Background: a roast on a rotisserie spit is held by two of these, one pushed in from each end, so 400,000 are needed a year.

Requirements:

- Slides by hand on a 6 mm square bar with R1 corners, and passes a round recess in it just under 11 mm long and 0.75 mm deep on the flats.
- Locks with a bought M5 × 0.8 thumb screw, flat-tipped, 8 mm under its shoulder. Fingers give 0.3 to 0.5 N·m, or 300 to 500 N at the tip.
- Once locked, holds 50 N along the bar and does not rock.
- Carries 0.6 N·m about the bar into the food by itself.
- Enters the roast by 52 mm at most, since the shortest is 110 mm long, and stays within a 75 mm circle about the bar.
- Takes up to 40 mm of bar outside the roast.
- Works at 230 °C in food and is washed; no coating that can chip.
- Low cost: no welding or added nuts.

At 400,000 a year without welds, this is a press part: one piece of annealed 304 stainless strip, 2 mm thick, polished bare.

Two slots divide the 30 mm hub into three bands. The outer two go under the bar and the 11 mm middle one goes over it, wide enough to span the recess. The 6.4 mm gap lets the fork slide, while the bar's 7.7 mm diagonal stops it turning. The screw presses the bar onto both outer floors, so the hub cannot rock; at 300 N, friction of 0.15 on two faces holds 90 N.

A 1 mm collar drawn from the middle band makes 3 mm of thread. Each band stretches about 16% in pressing, well within annealed 304.

Two prongs reach 47.6 mm past the hub and spread to 65 mm. The full torque puts 9.2 N on each point and about 74 MPa at the root, before counting the pressed ribs. The ribs also let the die hold the prongs while the bands stretch. The points are ground from one side.

The part in CadQuery (millimetres):

```python
"""Fork."""

from math import copysign, radians, tan
import cadquery as cq

ROD_AF, ROD_CORNER_R = 6, 1  # the drawn square bar, h11, that the fork slides on
SHEET, BEND_R = 2, 2
FORK_L, FORK_W, HEEL_W, SPLAY = 79, 65, 27, 20
HEEL_R, KNEE_R, POINT_R, THROAT_R = 1, 10, 0.3, 4
HUB_L, BAND_W, SLOT_W = 30, 6.5, 3
SLOT_L = 21  # ends just past the bends, to leave wide rails for the screw's force
ROOF_W, ROOF_SLOPE, FOOT_R = 7.5, 55, 4
WALL_SLOPE = 65  # of the outer bands; too steep for the rod to stick on, so the screw seats it on their floors
PLAY, SIDE_PLAY = 0.4, 0.2  # of the rod under the middle band, and across the floors of the outer bands
COLLAR_D, COLLAR_H, COLLAR_R = 6.6, 1, 0.4  # extruded from the middle band and tapped
RIB_OUTER_X, RIB_INNER_X, RIB_MARGIN, RIB_R = 7.5, 19.5, 1.5, 1.2
RIB_H, RIB_SLOPE = 0.8, 40
BEVEL, POINT_T = 12, 0.2  # the points are ground from below
BORDER = 8  # of the pressed sheet round the fork
RISE = (ROD_AF + PLAY + SHEET) / 2
FLOOR_W = ROD_AF - 2 * ROD_CORNER_R + SIDE_PLAY
SLOTS_X = (BAND_W + SLOT_W / 2, HUB_L - BAND_W - SLOT_W / 2)
ROOF_TOP = RISE + SHEET / 2
THREAD_D = 5


def prong(outer_x, inner_x):
    """A prong's corners: its outer edge at outer_x, the knee, the point, its inner edge at inner_x."""
    slope = tan(radians(SPLAY))
    return [(outer_x, HEEL_W / 2 + outer_x * slope), ((FORK_W - HEEL_W) / 2 / slope, FORK_W / 2),
            (FORK_L, FORK_W / 2), (inner_x, FORK_W / 2 - (FORK_L - inner_x) * slope)]


def ribs(margin, z):
    """The ribs of both prongs, standing on the level z, a margin inside the edges."""
    corners = prong(RIB_OUTER_X, RIB_INNER_X)
    levels = []
    for rise in (0, RIB_H):
        inset = margin + rise / tan(radians(RIB_SLOPE))
        outline = cq.Workplane().polyline(corners[::-1]).close().offset2D(-inset, "intersection").val()
        level = (
            cq.Sketch()
            .face(outline)
            .vertices(cq.selectors.NearestToPointSelector((*corners[1], 0)))
            .fillet(KNEE_R - inset)
            .reset()
            .vertices("<X or <Y or >X")
            .fillet(max(RIB_R + RIB_MARGIN - inset, POINT_R))
            .reset()
        )
        levels.append(level.moved(cq.Location((0, 0, z + rise))))
    return cq.Workplane().placeSketch(*levels).loft().mirror("XZ", union=True)


def band(start, end, flat, rise, slope, flat_r, foot_r):
    """The sheet from start to end, with a flat pressed to the height rise between two sloping walls."""
    edge = FORK_W / 2 + BORDER
    half_t = copysign(SHEET / 2, rise)
    miter = SHEET / 2 * tan(radians(slope / 2))
    corner = flat / 2 + (flat_r + SHEET / 2) * tan(radians(slope / 2))
    foot = corner + RISE / tan(radians(slope))
    outer = [(edge, half_t), (foot + miter, half_t), (corner + miter, rise + half_t)]
    inner = [(edge, -half_t), (foot - miter, -half_t), (corner - miter, rise - half_t)]
    profile = [*outer, *[(-y, z) for y, z in reversed(outer)], *[(-y, z) for y, z in inner], *reversed(inner)]
    body = cq.Workplane("YZ", origin=(start, 0, 0)).polyline(profile).close().extrude(end - start)
    bends = zip(outer[1:] + inner[1:], (foot_r, flat_r + SHEET, foot_r + SHEET, flat_r))
    for (y, z), r in bends:
        for side_y in (-y, y):
            bend = cq.selectors.NearestToPointSelector(((start + end) / 2, side_y, z))
            body = body.edges(bend).fillet(r)
    return body


def pressed_sheet():
    """The fork's relief: two bands under the rod whose corners fit it, one over it with the collar, and the ribs."""
    under, over = (FLOOR_W, -RISE, WALL_SLOPE, ROD_CORNER_R, FOOT_R), (ROOF_W, RISE, ROOF_SLOPE, BEND_R, BEND_R)
    collar = cq.Workplane(origin=(HUB_L / 2, 0, ROOF_TOP)).circle(COLLAR_D / 2).extrude(COLLAR_H)
    return (
        band(-BORDER, SLOTS_X[0], *under)
        .union(band(*SLOTS_X, *over))
        .union(band(SLOTS_X[1], FORK_L + BORDER, *under))
        .union(collar)
        .edges(cq.selectors.NearestToPointSelector((HUB_L / 2, 0, ROOF_TOP)))
        .fillet(COLLAR_R)
        .union(ribs(RIB_MARGIN, SHEET / 2))
        .cut(ribs(RIB_MARGIN + SHEET * tan(radians(RIB_SLOPE / 2)), -SHEET / 2))
    )


def blank():
    """The fork's outline with its two slots, taller than the relief."""
    corners = prong(0, HUB_L)
    half = (
        cq.Workplane(origin=(0, 0, -2 * RISE))
        .polyline([(0, 0), *corners, (HUB_L, 0)])
        .close()
        .extrude(4 * RISE)
    )
    for corner, r in zip(corners, (HEEL_R, KNEE_R, POINT_R, THROAT_R)):
        half = half.edges(cq.selectors.NearestToPointSelector((*corner, 0))).fillet(r)
    return (
        half.mirror("XZ", union=True)
        .pushPoints([(x, 0) for x in SLOTS_X])
        .slot2D(SLOT_L, SLOT_W, 90)
        .cutThruAll()
    )


ground_off = (
    cq.Workplane()
    .rect(FORK_W, FORK_W + 2 * BORDER)
    .extrude(-2 * RISE)
    .rotate((0, 0, 0), (0, 1, 0), -BEVEL)
    .translate((FORK_L, 0, SHEET / 2 - POINT_T))
)

fork = (
    pressed_sheet()
    .intersect(blank())
    .faces(">Z")
    .workplane(centerOption="CenterOfMass")
    .hole(THREAD_D)
    .cut(ground_off)
)

result = fork
```
